This part carries the battery and electrics of a small walking robot between its two gear cases. Datum: x forward from the crankshaft axis, y from the midplane, z up from that axis.
- Gear cases: faces at y ±11, x -20 to 42, z ±9.5. Bush tails 5.03 mm across stand out 1.4 mm at x 0 and 20. A magnet in the first reaches y ±7.4 and must sit true in x. M2.5 threads underneath at x -17.2, y ±13.8.
- Cell: up to 18.6 x 65.2 mm, axis at z 10.5, from x -39 forward; 6.5 mm of spring and contact behind, 1.5 mm of contact ahead. Pressed in from above by hand. The contacts are 12 mm wide, and their 1.6 mm tags go down to the board at x -45.25 and 27.25.
- Control board: against z -3, M2 screws at (-26.5, -6), (-6.5, 6), (25.5, -6).
- Terminal strip: underside z 19, x -55.6 to -42; M2 screws from behind at y ±4.5, z 11.2. Its harness goes down to the board at x -48.8, behind a plug of 13 x 3.2 mm.
- Stop switch: on a plate of its own, body at x -63.1 to -55.6, y ±2.5, z -0.5 to 7.5, with lugs forward to x -52.6. It must not turn.
- Remote receiver: lies lens up on z 14.4, x 29.8 to 34.8, y ±3.5; its three leads go down to the board at y 5.5.
- A hand presses with 50 N.

Thirty a year.

One piece has to hold a cell, a board and a strip and line up two gear cases. At thirty a year that is a print, in PA12, which also springs well enough for a snap.

The body is 21.6 mm wide in the 22 mm gap. The pocket is 19 mm wide and 73 mm long: cell, spring and contacts. One round lip on each wall narrows it to 17.5 mm at the cell's middle, far from the stiff cross walls. Beside the gear cases the walls are thinned by 0.3 mm outside, so they can spring.

The bush at x 0 enters a round 5.1 mm hole and sets the magnet's place. The one at x 20 enters a slot 5.6 mm long, which takes up the print's error in spacing yet keeps the holder level. The tails have only 0.07 mm of play across them, and a PA12 print may be 0.2 mm out, so in holes printed to size they might not go in. The holes and slots are therefore printed 0.3 mm under size, as the model has them, and opened with a 5.1 mm machine reamer, the slots at both ends of their travel. A hand reamer won't do: its long taper would meet the end of the slots, 3.2 mm deep, before it cut to size. The four tails carry the hand's load at about 50 / (4 x 5 x 0.6) = 4 MPa.

Two lugs reach under the cases for the M2.5 screws. Bosses take heat-set inserts for the board, and a pad and two pillars rise to the strip.

The model, in FreeCAD:

```python
"""Cell holder. z = 0 is the height of the shafts."""

import FreeCAD as App
import Part
from FreeCAD import Vector

SIDES = (-1, 1)
FLOAT = 0.15  # further room behind the magnet, for tolerances
SLACK = 0.25  # round what goes into a printed hole or slot
RUN = 0.05  # round a bush's nominal 5 mm, in a reamed hole
REAM = 0.3  # left across the printed holes and slots for the bushes, for a 5.1 mm machine reamer
LEAD = 0.3
INSERT_L = 3
HOUSING_REAR, HOUSING_FRONT, HOUSING_IN, HOUSING_OUT = -20, 42, 11, 45
HOUSING_H = 19
CORNER_IN = 2.8
CORNER_THREAD = 2.5
MAGNET_L = 4
MAGNET_SEAT = 1.5
INNER_BUSH_D = 5
PILOT_L = 1.4
MODULE = 0.5
WHEEL_TEETH = 66
PINION_TEETH = 14
CELL_D, CELL_L, CELL_X, CELL_Z = 18.4, 65, -39, 10.5  # an IEC 18650 cell without a protection cap, flat or button top
HOLDER_REAR, HOLDER_FRONT, HOLDER_W, HOLDER_TOP, HOLDER_FLOOR = -52, 35, 21.6, 17.2, -0.2
POCKET_W, HOLDER_WALL, FLOOR_T = 19, 1.5, 1.2
FIN_PITCH, FIN_W, FIN_H, FINS = 2.5, 1.2, 0.6, 17
SADDLES_X, SADDLE_W, SADDLE_GAP = (-36, -4, 23), 2, 1  # they stand free of the walls
LIP_L, LIP_W, LIP_H = 16, 5.6, 0.75  # one round lip on each wall, at the cell's middle
HOLLOW_Z, HOLLOW_DEPTH = 3.2, 0.3  # behind the housings the walls are thinned, so that they can spring
DUCT_W, DUCT_T = 14, 3.8  # for the strip's harness
SKIRT_Z, LUG_W, LUG_T = -4.5, 7, 2
PILOT_SLOT_TRAVEL, PILOT_SLOT_DEPTH = 0.5, 3.2  # the counter bush's slot, between its end centres; it stops short of the board's boss
CONTACT_W = 12
CONTACT_TOP = 15
CONTACT_T = 0.5
CONTACT_TAG_W = 1.6
PIP_H = 1
SPRING_L = 6
SWITCH_Z, CHEEK_T, CHEEK_H = 3.5, 1.5, 7
SWITCH_W = 5
RECEIVER_Z = 14.4
RECEIVER_LEAD_Y = 5.5
RECEIVER_HOLE = 0.9
RECEIVER_L = 7
STRIP_X = -48.8
STRIP_Z = 19
STRIP_W = 13.6
SEAT_W = 3.8  # the pillars that the strip's front edge stands on
FOOT_W = 15.6
FOOT_T = 7.5
FOOT_H = 5.6
FOOT_SCREW_Y = 4.5
FOOT_SCREW_Z = 11.2
BOARD_Z = -3
BOARD_SCREWS = [(-26.5, 6), (-6.5, -6), (25.5, 6)]
COUNTER_X = MODULE * (WHEEL_TEETH + PINION_TEETH) / 2
CORNERS_X = (HOUSING_REAR + CORNER_IN, HOUSING_FRONT - CORNER_IN)
CORNERS_Y = (HOUSING_IN + CORNER_IN, HOUSING_OUT - CORNER_IN)
SHAFT_Y = HOUSING_IN - PILOT_L + LEAD
CONTACTS_X = (CELL_X - SPRING_L - CONTACT_T / 2, CELL_X + CELL_L + PIP_H + CONTACT_T / 2)


def block(x0, x1, y0, y1, z0, z1):
    """A box between its faces."""
    return Part.makeBox(abs(x1 - x0), abs(y1 - y0), abs(z1 - z0), Vector(min(x0, x1), min(y0, y1), min(z0, z1)))


def round_bar(d, z0, z1, at=(0, 0)):
    return Part.makeCylinder(d / 2, z1 - z0, Vector(at[0], at[1], z0))


FOOT_X, FOOT_Z = STRIP_X - STRIP_W / 2, FOOT_SCREW_Z - FOOT_H / 2
SWITCH_X = FOOT_X - FOOT_T
MAGNET_Y = SHAFT_Y + MAGNET_SEAT - MAGNET_L
PILOT_HOLE, PILOT_FLOOR = INNER_BUSH_D + 2 * RUN - REAM, MAGNET_Y - SLACK - FLOAT  # the hole as printed
PILOT_LEAD = LEAD + REAM / 2  # the reamer leaves LEAD of it

side, inside, bed = HOLDER_W / 2, POCKET_W / 2, HOLDER_FLOOR + FLOOR_T
rear, front = CONTACTS_X[0] - CONTACT_T / 2, CONTACTS_X[1] + CONTACT_T / 2
lug_x, lug_top, deck = CORNERS_X[0], -HOUSING_H / 2, HOUSING_H / 2
cheek = SWITCH_W / 2 + SLACK

holder = block(HOLDER_REAR, HOLDER_FRONT, -side, side, HOLDER_FLOOR, HOLDER_TOP)
holder = holder.cut(block(rear, front, -inside, inside, bed, HOLDER_TOP))
holder = holder.cut(block(front + HOLDER_WALL, HOLDER_FRONT, -inside, inside, bed, HOLDER_TOP))
holder = holder.fuse(block(FOOT_X, HOLDER_REAR, -FOOT_W / 2, FOOT_W / 2, FOOT_Z, STRIP_Z))  # the strip's rear edge stands on it, and its foot is screwed to it
holder = holder.cut(block(STRIP_X - DUCT_T / 2, STRIP_X + DUCT_T / 2, -DUCT_W / 2, DUCT_W / 2, HOLDER_FLOOR, HOLDER_TOP))
# The receiver's shelf, and the slot for its leads
holder = holder.fuse(block(front, HOLDER_FRONT, -inside, RECEIVER_L / 2, RECEIVER_Z - FLOOR_T, RECEIVER_Z))
holder = holder.cut(block(front + HOLDER_WALL, HOLDER_FRONT, RECEIVER_LEAD_Y - RECEIVER_HOLE, RECEIVER_LEAD_Y + RECEIVER_HOLE, HOLDER_FLOOR, bed))

# saddles under the cell, with the bosses for the board
cell = Part.makeCylinder(CELL_D / 2, front - rear, Vector(rear, 0, CELL_Z), Vector(1, 0, 0))
for x in SADDLES_X:
    saddle = block(x - SADDLE_W / 2, x + SADDLE_W / 2, SADDLE_GAP - inside, inside - SADDLE_GAP, bed, CELL_Z / 2)
    holder = holder.fuse(saddle.cut(cell))
for x, y in BOARD_SCREWS:
    holder = holder.fuse(round_bar(6, BOARD_Z, bed, (x, -y)))
holder = holder.removeSplitter()

for s in SIDES:
    added, removed = [], []
    # A cheek that keeps the switch from turning, and a pillar under the strip's front edge
    added.append(block(SWITCH_X + SLACK, HOLDER_REAR, s * cheek, s * (cheek + CHEEK_T), SWITCH_Z - CHEEK_H / 2, SWITCH_Z + CHEEK_H / 2))
    added.append(block(rear + CONTACT_T + SLACK, STRIP_X + STRIP_W / 2, s * (side - SEAT_W), s * side, bed, STRIP_Z))
    added.append(block(lug_x - LUG_W / 2, COUNTER_X + LUG_W, s * inside, s * side, SKIRT_Z, HOLDER_FLOOR))
    added.append(block(lug_x - LUG_W / 2, lug_x + LUG_W / 2, s * (inside - 0.1), s * side, lug_top - LUG_T, SKIRT_Z))
    added.append(block(lug_x - LUG_W / 2, lug_x + LUG_W / 2, s * inside, s * (CORNERS_Y[0] + CORNER_IN), lug_top - LUG_T, lug_top))
    removed.append(round_bar(CORNER_THREAD + 2 * SLACK, lug_top - LUG_T, lug_top, (lug_x, s * CORNERS_Y[0])))
    for k in range(FINS):
        x = HOLDER_REAR + FIN_PITCH * (k + 0.5)
        added.append(block(x - FIN_W / 2, x + FIN_W / 2, s * side, s * (side + FIN_H), HOLDER_FLOOR if x + FIN_W < HOUSING_REAR else deck + 0.3, HOLDER_TOP))
    for k in range(2):
        x = HOLDER_FRONT - FIN_PITCH * (k + 0.5)
        added.append(block(x - FIN_W / 2, x + FIN_W / 2, s * inside, s * (inside - FIN_H), bed, HOLDER_TOP))
    # The cell snaps under the lip, far from both cross walls; the hollow keeps the wall off the housing as it springs.
    x = CELL_X + CELL_L / 2 - LIP_L / 2
    low, high = Vector(x, s * inside, HOLDER_TOP - LIP_W), Vector(x, s * inside, HOLDER_TOP)
    nose = Part.Arc(low, Vector(x, s * (inside - LIP_H), HOLDER_TOP - LIP_W / 2), high)
    lip = Part.Face(Part.Wire([nose.toShape(), Part.LineSegment(high, low).toShape()]))
    added.append(lip.extrude(Vector(LIP_L, 0, 0)))
    removed.append(block(HOUSING_REAR, front - HOLDER_WALL, s * (side - HOLLOW_DEPTH), s * side, HOLLOW_Z, deck + 0.3))
    added.append(block(rear + CONTACT_T + SLACK, rear + 2, s * (CONTACT_W / 2 - 1), s * inside, bed, CELL_Z))
    added.append(block(front - CONTACT_T, front, s * (CONTACT_W / 2 + SLACK), s * inside, bed, CONTACT_TOP))
    # The crankshaft's bush locates the holder in a round hole; the countershaft's keeps it level in a slot along x. Both are reamed after printing.
    outward = Vector(0, s, 0)
    r = PILOT_HOLE / 2
    removed.append(Part.makeCylinder(r, side - PILOT_FLOOR, Vector(0, s * PILOT_FLOOR, 0), outward))
    removed.append(Part.makeCone(r, r + PILOT_LEAD, PILOT_LEAD, Vector(0, s * (side - PILOT_LEAD), 0), outward))
    x0, x1, y = COUNTER_X - PILOT_SLOT_TRAVEL / 2, COUNTER_X + PILOT_SLOT_TRAVEL / 2, s * side
    slot = Part.Wire([
        Part.LineSegment(Vector(x0, y, r), Vector(x1, y, r)).toShape(),
        Part.Arc(Vector(x1, y, r), Vector(x1 + r, y, 0), Vector(x1, y, -r)).toShape(),
        Part.LineSegment(Vector(x1, y, -r), Vector(x0, y, -r)).toShape(),
        Part.Arc(Vector(x0, y, -r), Vector(x0 - r, y, 0), Vector(x0, y, r)).toShape(),
    ])
    removed.append(Part.Face(slot).extrude(outward * -PILOT_SLOT_DEPTH))
    removed.append(Part.makeCylinder(1.5, STRIP_X - FOOT_X, Vector(FOOT_X, s * FOOT_SCREW_Y, FOOT_SCREW_Z), Vector(1, 0, 0)))

    for shape in added:
        holder = holder.fuse(shape)
    holder = holder.removeSplitter()
    for shape in removed:
        holder = holder.cut(shape)
    holder = holder.removeSplitter()
    mouth = [
        e for e in holder.Edges
        if abs(e.CenterOfMass.y - s * side) < 1e-4
        and abs(e.CenterOfMass.x - COUNTER_X) < r + PILOT_SLOT_TRAVEL
        and abs(e.CenterOfMass.z) < r + 0.01
    ]
    holder = holder.makeChamfer(PILOT_LEAD, mouth)

for x, y in BOARD_SCREWS:
    holder = holder.cut(round_bar(3, BOARD_Z, BOARD_Z + INSERT_L + 2, (x, -y)))
for x in CONTACTS_X:
    holder = holder.cut(block(x - CONTACT_T, x + CONTACT_T, -CONTACT_TAG_W / 2 - SLACK, CONTACT_TAG_W / 2 + SLACK, HOLDER_FLOOR, bed))

result = holder.removeSplitter()
Part.show(result)
```
